A walking robot's chest stands on a 6 mm aluminium floor that is wider than the waist below it. This part supports the overhanging floor. Datum: the floor's underside, on the robot's middle plane; x runs sideways.

- Two upright waist plates, 8 mm thick, stand at x = ±38. Each has an open-topped slot for this part, 6.6 mm wide and 17 mm deep from the floor's underside.
- The chest's side plates stand on the floor at x = ±117. In a hard landing each presses down with about 100 N per support.
- M3 screws come down through the floor at x = ±95 and ±105, on the part's centreline, and reach 6 mm below the datum.
- The opening in the chest's outer shell ends at x = ±112.
- Dry, dusty surroundings. 100 a year.

The load acts 75 mm outside the waist plate's outer face, so this is a short cantilever on each side, and depth is what makes it stiff. I stand a 6 mm plate on edge and use the slot's full 17 mm. Bending stress at the waist plate is 100 N x 75 mm / 289 mm³ = 26 MPa, and the tip gives about 0.2 mm: 0.09 mm from the overhang's own bending, and 0.12 mm because the beam also bows between the waist plates and so tilts in its slots. The same section laid flat would bend eight times as far.

Bending fades toward the ends, so the lower edge rises to 10 mm depth there. The overall length of 220 mm leaves 2 mm to the shell on each side.

The outline is laser-cut from 7075, then the four M3 holes are tapped into the top edge in a jig, 6.5 mm deep. The alloy is stronger than the bending needs, which helps these short threads.

CAD program (build123d, mm):

```python
"""Floor beam. Stands on edge under the floor, and carries both side plates on the waist's cheeks."""

import math
from build123d import *

def top(z):
    return Plane.XY.offset(z)


def pairs(*spots):
    """Each spot and its mirror image."""
    return [(side * x, y) for x, y in spots for side in (1, -1)]


def symmetric(half):
    """A closed outline from its half at x >= 0."""
    return [*half, *((-p[0], *p[1:]) for p in reversed(half) if p[0])]


PITCH = {2.5: 0.45, 3: 0.5, 4: 0.7, 5: 0.8, 6: 1.0}
CHEEK_X = 38
BEAM_T = 6
BEAM_H = 17
BEAM_SCREW_X = (95, 105)
BEAM_OUTLINE = symmetric([(110, 0, 0), (110, -10, 3), (CHEEK_X + 14, -BEAM_H, 40)])


def outline(corners, radius=0):
    """A face inside corners (x, y) or (x, y, radius)."""
    points, turns = [Vector(*c[:2]) for c in corners], []
    for k, (corner, p) in enumerate(zip(corners, points)):
        r = corner[2] if len(corner) > 2 else radius
        a, b = (points[k - 1] - p).normalized(), (points[(k + 1) % len(points)] - p).normalized()
        half = math.radians(a.get_angle(b)) / 2
        turns.append((p + a * (r / math.tan(half)), p + (a + b).normalized() * (r / math.sin(half) - r), p + b * (r / math.tan(half))) if r else (p,))
    edges = []
    for before, turn in zip(turns[-1:] + turns, turns):
        edges += [Edge.make_line(before[-1], turn[0]), *([Edge.make_three_point_arc(*turn)] if len(turn) > 1 else [])]
    face = Face(Wire(edges))
    return face if face.normal_at().Z > 0 else -face


def posts(plane, spots, d, height, mode=Mode.ADD):
    """Round posts that stand on a plane."""
    with Locations(*(plane.location * Pos(*spot) for spot in spots)):
        Cylinder(d / 2, height, align=(Align.CENTER, Align.CENTER, Align.MIN), mode=mode)


def drilled(plane, spots, d, depth):
    posts(plane.offset(-depth), spots, d, depth, Mode.SUBTRACT)


def tapped(plane, spots, m, depth):
    """Blind threads, with the tap drill running on past them."""
    drilled(plane, spots, m - PITCH[m], depth + 3 * PITCH[m])
    drilled(plane, spots, m, depth)


with BuildPart() as part:
    with BuildSketch(Plane.XZ):
        add(outline(BEAM_OUTLINE))
    extrude(amount=BEAM_T / 2, both=True)
    tapped(top(0), pairs(*((x, 0) for x in BEAM_SCREW_X)), 3, 6.5)

result = part.part
```
